Two of these face each other across a mid-plane and form a jack: they touch and carry 30 A until a test plug, 3 mm thick and 13 mm wide, is pushed down between them. They should press on each other with about 8 N and on the plug with no more than about 20 N. Each foot is clamped by a #8 screw 17.5 mm from the mid-plane, under a terminal whose floor reaches to 12 mm from that plane, in a seat that ends 24 mm from it. A knife blade 1.6 mm thick swings down through the middle of the pair without touching; shut, its lower edge is at least 12 mm above the foot's underside. For one second the pair may see 600 A. The seat is 13.6 mm wide. 60,000 a year.

The contact has to spring back after every plug, so the leaf is phosphor bronze, 0.8 mm thick and 13.2 mm wide, bent across the grain at two and a half times its thickness.

From the foot it rises to 38 mm, turns over towards its fellow and comes down as a lip that touches between about 28 and 16 mm up. The rounded crown guides the plug in, and the long path softens the spring, but in 1 mm strip not enough. With its foot held from 12 mm out and a 4.6 mm slot, such a leaf takes about 11 N/mm at the top of the lip. With its heel bent 2.5° further open than it sits, which sets the lip 1.2 mm forward, the pair would press with about 13 N, not 8, and on the plug, 1.5 mm further, with about 29 N, which is 9 N too much.

Strip of 0.8 mm brings the 11 N/mm down to 11 x 0.8³ = 5.6, or about 5.7 with the wider fingers that a 3.6 mm slot leaves. The heel is bent 3° further open than it sits, which sets the lip 1.4 mm forward. So the pair presses with 5.7 x 1.4 = about 8 N, and on the plug with 5.7 x 2.9 = about 17 N; both forces are to be tested. The drawing shows the heel as it sits, without its extra bend. The base's designer is asked to make the seats of both leaves 0.2 mm shallower, and with them that of the shorting link, which lies under one of the two, so that the terminals still clamp the feet.

The 3.6 mm slot, with corners of 1.5 mm radius, divides it into two fingers and leaves the blade 1 mm on each side. The slot's root is 9 mm up, below the shut blade. The fingers give 7.7 mm², so 600 A warms them by roughly 200 K in a second; a 4.6 mm slot would leave 6.9 mm² and make that 250 K. At the slot's root, 17 N x 19 mm gives about 315 MPa, and at the heel, across the full width, 17 N x 27.6 mm gives about 330 MPa, which spring-temper bronze stands.

The part in OpenSCAD (millimetres):

```openscad
// Jack leaf, drawn as it sits; its heel is bent 3 degrees further open, so that it presses on its fellow.

$fn = 96;

CONTACT_Y = 17.5;
SCREW_HOLE = 4.5;
JAW_W = 12.7;
LEAF_T = 0.8;
LEAF_R = 2;
LEAF_W = 13.2;
LEAF_SLOT = 3.6;
LEAF_H = 37.5;
LEAF_HEEL_Y = 8.6;
LEAF_CROWN = [7.1, 1.1];
LEAF_END = CONTACT_Y + JAW_W / 2;
// inner lips, root of the fork and its radius
LEAF_TOUCH_Z = 28;
LEAF_TIP_Z = 16;
LEAF_SLOT_Z = 9;
LEAF_SLOT_R = 1.5;
LEAF = [
    [LEAF_END, LEAF_T / 2],
    [LEAF_HEEL_Y, LEAF_T / 2],
    [LEAF_CROWN[0], LEAF_H],
    [LEAF_CROWN[1], LEAF_H],
    [LEAF_T / 2, LEAF_TOUCH_Z],
    [LEAF_T / 2, LEAF_TIP_Z]
];
eps = 0.1;

function unit(v) = v / norm(v);
function normal(u) = [-u[1], u[0]];

// Arc round corner b of the path a-b-c, at distance d to the left of the path.
function bend(a, b, c, r, d) =
    let (
        u = unit(b - a),
        v = unit(c - b),
        turn = atan2(cross(u, v), u * v),
        s = sign(turn),
        centre = b - u * r * tan(abs(turn) / 2) + s * r * normal(u),
        start = atan2(u[1], u[0]) + 90,
        steps = max(2, ceil(abs(turn) * $fn / 360))
    )
    [for (k = [0 : steps])
        let (angle = start + turn * k / steps)
        centre + (d - s * r) * [cos(angle), sin(angle)]];

// One side of the strip, at distance d to the left of the path.
function side(path, r, d) =
    let (n = len(path) - 1)
    concat(
        [path[0] + d * normal(unit(path[1] - path[0]))],
        [for (i = [1 : n - 1])
            each bend(path[i - 1], path[i], path[i + 1], r, d)],
        [path[n] + d * normal(unit(path[n] - path[n - 1]))]
    );

// The section of a strip whose middle follows path, bent to an inside radius at each corner.
module bent(path, thickness, radius) {
    r = radius + thickness / 2;
    left = side(path, r, thickness / 2);
    right = side(path, r, -thickness / 2);
    polygon(concat(left, [for (i = [len(right) - 1 : -1 : 0]) right[i]]));
}

module leaf() {
    difference() {
        rotate([90, 0, 90])
            linear_extrude(height = LEAF_W, center = true)
                bent(LEAF, LEAF_T, LEAF_R);

        rotate([90, 0, 0])
            linear_extrude(height = 2 * CONTACT_Y, center = true)
                translate([0, LEAF_SLOT_Z + LEAF_H / 2])
                    offset(r = LEAF_SLOT_R)
                        square([LEAF_SLOT - 2 * LEAF_SLOT_R, LEAF_H - 2 * LEAF_SLOT_R], center = true);

        translate([0, CONTACT_Y, -eps])
            cylinder(h = LEAF_T + 2 * eps, r = SCREW_HOLE / 2);
    }
}

leaf();
```
